- Turning centre of a robot air swivel, and cylinder of its tool lock. Depths from its front face; up to 10 bar.
- Housing: bore 56.25, running length 50.8, needing 0.3 end play between the plates clamped to this part. PTFE rings of 56 mm bore seal on it. Air arrives at depths 44.55, 36.95, 29.35, 21.75 (tool), 14.15 (lock) and 6.55 (release).
- Tool air leaves in front at radius 22, at 120, 150, 300 and 330 degrees, through O-rings 6 × 1.5.
- Front plate: spigot 30.94 × 4.5, boss 20 × 8.
- Piston head 30.9 × 6.5 slides between depths 8 and 21, where it stops. Spring behind it: 16 outside, 22 long with the head forward. Tail 9.9. Guide pin 3 mm at radius 11, 0 degrees, to depth 31.
- Rear flange: register 24.94 × 3.
- Through screws: four M6 at radius 20, every 90 degrees; two M4 at radius 22.5, 62.5 and 242.5 degrees. Dowels at radius 20, 45 degrees: 4 mm front, 6 mm rear.

Running length plus end play gives a core 51.1 mm long. It is turned from 6061, hard anodised for wear and polished for the PTFE rings.

The 31 mm cylinder is about as wide as the M6 holes allow: 1.2 mm of wall is left beside them, or 0.9 mm at the groove for the release air. Behind it follow a 17 mm spring room to depth 36.5 and a 10 mm bore for the tail.

Each tool line is a 3 mm cross hole into a 5 mm axial bore. Release air enters at depth 6.55, in the ring-shaped space round the boss, so it is always ahead of the head. Lock air must arrive behind the head, so its 2.5 mm hole slants at 40 degrees into the spring room. A 3 mm spot face gives that drill a square start.

The outer cross holes open in grooves 0.3 mm deep with sloping sides, which keep their edges away from a seal pushed over the core at assembly. Only the slanted hole's spot face just reaches the rim of its groove, so that edge has to be polished smooth.

The model, in FreeCAD:

```python
"""Core."""

import FreeCAD as App
import Part
from FreeCAD import Vector
from math import cos, radians, sin, tan

BOLT_R, BOLTS, BOLT_HOLE = 20, (0, 90, 180, 270), 6.6
TIE_R, TIES, TIE_HOLE = 22.5, (62.5, 242.5), 4.5
AIR_R, AIRS = 22, (120, 150, 300, 330)  # channels 1 to 4
DOWEL_AT, FRONT_DOWEL, ROBOT_DOWEL = 45, 4, 6
GRIP, SLIP = 0.01, 0.03  # dowel holes are finished so much under size to grip, or over size to slip
EDGE = 0.3  # broken edges
LEAD, LEAD_L = 0.4, 1  # lead-in for seals
BOSS_L = 8
STROKE = 6.5
TAIL_D = 10
CYLINDER_D = 31
HEAD_L = 6.5
GUIDE_R = 11
GUIDE_AT = 0
GUIDE_L = 14
GUIDE_IN = 4
GUIDE_HOLE = 3.1
GUIDE_DEPTH = GUIDE_L - GUIDE_IN + 0.5
SPRING_L = 22
HOUSING_L = 52
END_PLAY = 0.15
REBATE = 1.2
SWIVEL_L = HOUSING_L - REBATE
SWIVEL_D = 56
CHANNEL_PITCH = 7.6
PASSAGE_D = 3
CHANNELS = [SWIVEL_L / 2 + (2.5 - i) * CHANNEL_PITCH for i in range(6)]
CORE_L = SWIVEL_L + 2 * END_PLAY
CYLINDER_L = BOSS_L + HEAD_L + STROKE
SPRING_ROOM_D, SPRING_FLOOR = 17, CYLINDER_L - STROKE + SPRING_L
AIR_BORE, JOINT_D, JOINT_DEPTH = 5, 9, 1.15
CHANNELS_Z = [-END_PLAY - depth for depth in CHANNELS]
AIR_DEPTHS = [PASSAGE_D / 2 - z for z in CHANNELS_Z[:4]]
LOCK_HOLE, OPEN_AT, CLOSE_AT, CLOSE_SLANT = 2.5, 20, 210, 40
SPOT_FACE_D, SPOT_FACE_DEPTH = 3, 1.5  # gives the slanted drill a square start
RELIEF, RELIEF_W, RELIEF_RAMP = 0.3, 3.2, 0.6  # the cross holes open into shallow grooves, so no seal meets their edges
CORE_DOWEL_IN = 10
REGISTER_D = 25
REGISTER_L = 3


def polar(r, angle):
    return r * cos(radians(angle)), r * sin(radians(angle))


def around(r, angles, z=0):
    return [Vector(*polar(r, a), z) for a in angles]


def radial(angle, r, z):
    """A placement that faces outward, r from the axis, with its x along the axis."""
    x_dir, z_dir = Vector(0, 0, 1), Vector(*polar(1, angle), 0)
    return App.Placement(Vector(*polar(r, angle), z), App.Rotation(x_dir, z_dir.cross(x_dir), z_dir, "ZXY"))


def turned(corners):
    """A solid of revolution about Z from the corners (r, z) of its profile."""
    points = [Vector(r, 0, z) for r, z in corners]
    profile = Part.Face(Part.makePolygon(points + points[:1]))
    return profile.revolve(Vector(0, 0, 0), Vector(0, 0, 1), 360)


def drill(d, depth):
    """A blind hole of full diameter to depth, with the drill's point."""
    return turned([(0, 0), (0, -depth - d / 2 / tan(radians(59))), (d / 2, -depth), (d / 2, 0)])


def relief(r, floor, z):
    """Corners (r, z) of a shallow groove with sloping flanks, from front to rear."""
    half = RELIEF_W / 2
    return [(r, z + half + RELIEF_RAMP), (floor, z + half), (floor, z - half), (r, z - half - RELIEF_RAMP)]


OUTER_RELIEFS = [corner for z in CHANNELS_Z[::-1] for corner in relief(SWIVEL_D / 2, SWIVEL_D / 2 - RELIEF, z)]
INNER_RELIEF = relief(CYLINDER_D / 2, CYLINDER_D / 2 + RELIEF, CHANNELS_Z[5])
SPOT_FACE = (radial(CLOSE_AT, SWIVEL_D / 2 - RELIEF, CHANNELS_Z[4])
             * App.Placement(Vector(0, 0, 0), App.Rotation(Vector(0, 1, 0), CLOSE_SLANT))
             * App.Placement(Vector(0, 0, -SPOT_FACE_DEPTH), App.Rotation()))


def cross_holes():
    """Mouth, diameter and depth of the drillings that take each channel into the core."""
    r = SWIVEL_D / 2 - RELIEF
    return [*[(radial(a, r, z), PASSAGE_D, r - AIR_R) for a, z in zip(AIRS, CHANNELS_Z)],
            (SPOT_FACE, LOCK_HOLE, (r - SPRING_ROOM_D / 2) / cos(radians(CLOSE_SLANT))),
            (radial(OPEN_AT, r, CHANNELS_Z[5]), LOCK_HOLE, r - CYLINDER_D / 2 + 1)]


r, bore, room, tail = SWIVEL_D / 2, CYLINDER_D / 2, SPRING_ROOM_D / 2, TAIL_D / 2
register = REGISTER_L + EDGE - CORE_L
core = turned([(bore + LEAD, 0), (bore, -LEAD_L), *INNER_RELIEF, (bore, -CYLINDER_L), (room, -CYLINDER_L), (room, -SPRING_FLOOR),
               (tail + LEAD, -SPRING_FLOOR), (tail, -SPRING_FLOOR - LEAD_L), (tail, register), (REGISTER_D / 2, register),
               (REGISTER_D / 2, -CORE_L), (r - LEAD, -CORE_L), (r, LEAD_L - CORE_L), *OUTER_RELIEFS[::-1], (r, -EDGE), (r - EDGE, 0)])

holes = []
for place in around(BOLT_R, BOLTS, -CORE_L - 1):
    holes.append(Part.makeCylinder(BOLT_HOLE / 2, CORE_L + 2, place))
for place in around(TIE_R, TIES, -CORE_L - 1):
    holes.append(Part.makeCylinder(TIE_HOLE / 2, CORE_L + 2, place))
for place, depth in zip(around(AIR_R, AIRS), AIR_DEPTHS):
    holes.append(drill(AIR_BORE, depth).translated(place))
    holes.append(Part.makeCylinder(JOINT_D / 2, JOINT_DEPTH, place - Vector(0, 0, JOINT_DEPTH)))
for mouth, d, depth in cross_holes():
    start = mouth * App.Placement(Vector(0, 0, d), App.Rotation())
    holes.append(drill(d, depth + d).transformed(start.toMatrix()))
holes.append(Part.makeCylinder(SPOT_FACE_D / 2, 2 * SPOT_FACE_DEPTH + 1).transformed(SPOT_FACE.toMatrix()))
for place in around(GUIDE_R, [GUIDE_AT], -CYLINDER_L):
    holes.append(drill(GUIDE_HOLE, GUIDE_DEPTH).translated(place))
for place in around(BOLT_R, [DOWEL_AT]):
    holes.append(drill(FRONT_DOWEL - GRIP, CORE_DOWEL_IN + 1).translated(place))
for place in around(BOLT_R, [DOWEL_AT], -CORE_L):
    upward = App.Placement(place, App.Rotation(Vector(1, 0, 0), 180))
    holes.append(drill(ROBOT_DOWEL + SLIP, CORE_DOWEL_IN + 1).transformed(upward.toMatrix()))

for hole in holes:
    core = core.cut(hole)

result = core.removeSplitter()
Part.show(result)
```
